An electrical bay shares a machine's end with a damp corner where cables from the tank arrive. A wall is needed between the two that lets cooling air out and cables in. Datum: the middle between the bay's two posts, and the top of the lower rail.

- The posts are 70 mm square, 335 mm apart, with their rear faces flush. The wall goes on these faces.
- The upper rails run from front to rear, one over each post, with their undersides 1788 mm up. Between them, from 177.5 mm left to 176 mm right, the bay is open up to the machine's rim, a sheet whose underside is 1848 mm up.
- On the right-hand post, keep off the outer 25 mm. A removable panel's edge passes 3 mm behind the post.
- Fans push about 750 m³/h through the bay from below. The air should leave near the top, at no more than 6 m/s.
- A bought rubber cable entry snaps into an opening of 86 x 112 mm in 1.5 mm sheet, centred 112.5 mm to the left and 760 mm up.
- No finger may get through. Damp, alkaline air.
- Twelve a year.

The cable entry's groove settles the sheet at 1.5 mm, and the damp corner asks for stainless 304. Everything else is an outline and openings, so this is one flat laser-cut blank without a fold, welded to the posts.

It is 440 mm wide and laps the posts by 65 mm on the left and 40 mm on the right, where the removable panel's edge passes 1.5 mm behind it. At the posts its height is 1786 mm, 1 mm short of each rail.

Between the upper rails, a plain rectangle would leave a hole 61 mm high and 353 mm wide under the rim, where a hand reaches into the electrical bay and air escapes past the slots. So the blank has a tongue on its top edge, 346 mm wide, 58 mm high and centred on the datum, which makes it 1844 mm high in all. The tongue stays 3 mm off the rim and the right-hand rail and 4.5 mm off the left-hand one, which stops a finger and leaves the welded frame some play. The wall is welded in before the upper rails go on, so that the tongue needn't be threaded up between them.

The air leaves through 72 slots of 110 x 6 mm in two columns, from about 1235 to 1725 mm up, where the warm air gathers. Together they are 0.047 m² open, so 750 m³/h passes at 4.4 m/s. A 6 mm slot stops a finger, and 8 mm of metal stays between rows.

The cable opening lies well below the slots, so the bundles don't cover them.

The part in build123d (millimetres):

```python
"""Bay divider, seen from the bay.

x = 0 is the wall's middle, 12.5 mm left of the brief's datum; y = 0 is its rear face; z counts from the shop floor, 240 mm below the datum.
"""

from build123d import *

HEIGHT = 2090
SKIN = 1.5  # the wall's sheet
RAIL = (80, 120, 3)
TOP_RAIL = (60, 60, 2)
POST = 70
BASE_Z = 120
BASE_TOP = BASE_Z + RAIL[1]
BAY_POST_X = 1360
RIM_SHEET = 2
POST_TOP = HEIGHT - RIM_SHEET - TOP_RAIL[1]
SLOT, SLOT_PITCH, SLOT_ROWS, SLOT_Z = (110, 6), (125, 14), 36, 1720  # air outlets
BAY_X = BAY_POST_X - POST / 2
DIVIDER_DEEP = 440
DIVIDER_X = BAY_X + 5 + DIVIDER_DEEP / 2
PLATE_Z = 1440
FIELD_DUCT_V = -440
ENTRY, ENTRY_AT = (86, 112), (1450, PLATE_Z + FIELD_DUCT_V)
TONGUE, TONGUE_U = (346, 58), 12.5  # closes the gap under the rim, between the upper rails; its middle is the brief's datum
CUT = Mode.SUBTRACT
FRONT = Plane.XZ  # x across, y up, normal toward the viewer


def spaced(count, pitch, middle=0):
    return [middle + (k - (count - 1) / 2) * pitch for k in range(count)]


def about(size, middle=0):
    return middle - size / 2, middle + size / 2


def block(x, y, z, mode=Mode.ADD):
    """A box between two values on each axis."""
    with Locations(tuple(sum(span) / 2 for span in (x, y, z))):
        Box(*(abs(b - a) for a, b in (x, y, z)), mode=mode)


def pads(size, radius, start, end, at=((0, 0),), plane=Plane.XY, mode=Mode.ADD):
    """Rectangles with round corners, square to a plane."""
    with BuildSketch(plane.offset(start)) as outline:
        with Locations(*at):
            RectangleRounded(size[0], size[1], radius)
    extrude(outline.sketch, end - start, dir=plane.z_dir, mode=mode)


def slots(size, start, end, at, plane=Plane.XY, turn=0):
    with BuildSketch(plane.offset(start)) as outline:
        with Locations(*at):
            SlotOverall(*size, rotation=turn)
    extrude(outline.sketch, end - start, dir=plane.z_dir, mode=CUT)


def air_slots(columns, middle=0):
    return [(u, z) for u in spaced(columns, SLOT_PITCH[0], middle) for z in spaced(SLOT_ROWS, SLOT_PITCH[1], SLOT_Z)]


with BuildPart() as part:
    block(about(DIVIDER_DEEP), (-SKIN, 0), (BASE_TOP + 1, POST_TOP - 1))
    block(about(TONGUE[0], TONGUE_U), (-SKIN, 0), (POST_TOP - 1, POST_TOP - 1 + TONGUE[1]))
    slots(SLOT, 0, SKIN, air_slots(2), FRONT)
    pads(ENTRY, 4, 0, SKIN, [(ENTRY_AT[0] - DIVIDER_X, ENTRY_AT[1])], FRONT, CUT)

result = part.part
```
